- Links the pull rod of a spring balancer to a pin on a robot's lower arm.
- Datum: the pin's axis, midway between two cheeks that stand 50 mm apart.
- On the pin sits a sealed, self-aligning roller bearing, 30 x 62 x 25, centred between the cheeks. Its outer ring belongs in this part. Spacers 36 mm across hold its inner ring from both sides.
- The rod comes in square to the pin. Its shoulder, 35 mm across, stops 65 mm from the datum; beyond it is a male M24 x 2 thread, 24 mm long, and a 4 mm relief.
- The thread must not work loose. To tighten it, this part is turned while a hex key holds the rod.
- Pull 9.8 to 22.5 kN, always in one direction, varying with every stroke for years of two-shift work.
- Open to dust. 300 a year.

The pull never reverses, so a solid eye with a tapped shank is enough. I mill it from a block of C45 and blacken it; at 300 a year a forging die would save little on so small a part.

It is 36 mm wide, which leaves 7 mm to each cheek. The bearing presses into a 61.95 mm seat, bored from one side down to a 5.5 mm shoulder that centres it. The shoulder's 56 mm hole clears the spacers.

The eye's radius is 42, so 11 mm of metal surrounds the bearing. Across the bore both sides add up to about 825 mm²: 22,500 / 825 = 27 MPa on average, low enough for a load that varies all day.

The shank is 46 wide and blends into the eye with R20. Its M24 x 2 thread runs through to the bearing's bore, so the tap has a free end. An M8 screw from the side locks the rod.

The part in CadQuery (millimetres):

```python
"""Rod eye."""

import cadquery as cq

GRIP = 0.05
LEAD = 1                            # lead-in chamfer of seats and shaft ends
EYE_BEARING = (30, 62, 25)
ROD_SHANK = 65
EYE_WIDTH = 36

ROD_THREAD = (24, 2, 28)
LOCK_SCREW = 8
EYE_RADIUS, EYE_NECK, EYE_BLEND, EYE_SHOULDER = 42, 46, 20, 56

# eye and neck, blended where they meet
eye = (
    cq.Workplane("XY")
    .circle(EYE_RADIUS)
    .extrude(EYE_WIDTH / 2, both=True)
    .union(cq.Workplane("XY").box(ROD_SHANK, EYE_NECK, EYE_WIDTH, centered=(False, True, True)))
    .edges("|Z")
    .edges(cq.selectors.BoxSelector((0, -EYE_RADIUS, -EYE_WIDTH), (EYE_RADIUS, EYE_RADIUS, EYE_WIDTH)))
    .fillet(EYE_BLEND)
)

# bearing seat and shoulder
eye = (
    eye.faces(">Z")
    .workplane(origin=(0, 0, 0))
    .cboreHole(EYE_SHOULDER, EYE_BEARING[1] - GRIP, (EYE_WIDTH + EYE_BEARING[2]) / 2)
    .edges(cq.selectors.NearestToPointSelector((0, 0, EYE_WIDTH / 2)))
    .chamfer(LEAD)
)

rod_thread = (
    cq.Workplane("YZ", origin=(ROD_SHANK, 0, 0))
    .circle(ROD_THREAD[0] / 2)
    .extrude(-(ROD_SHANK - EYE_SHOULDER / 2))
)
lock_screw = (
    cq.Workplane("XZ", origin=(ROD_SHANK - 16, -EYE_NECK / 2, 0))
    .circle(LOCK_SCREW / 2)
    .extrude(-((EYE_NECK - ROD_THREAD[0]) / 2 + 1))
)

result = eye.cut(rod_thread).cut(lock_screw)
```
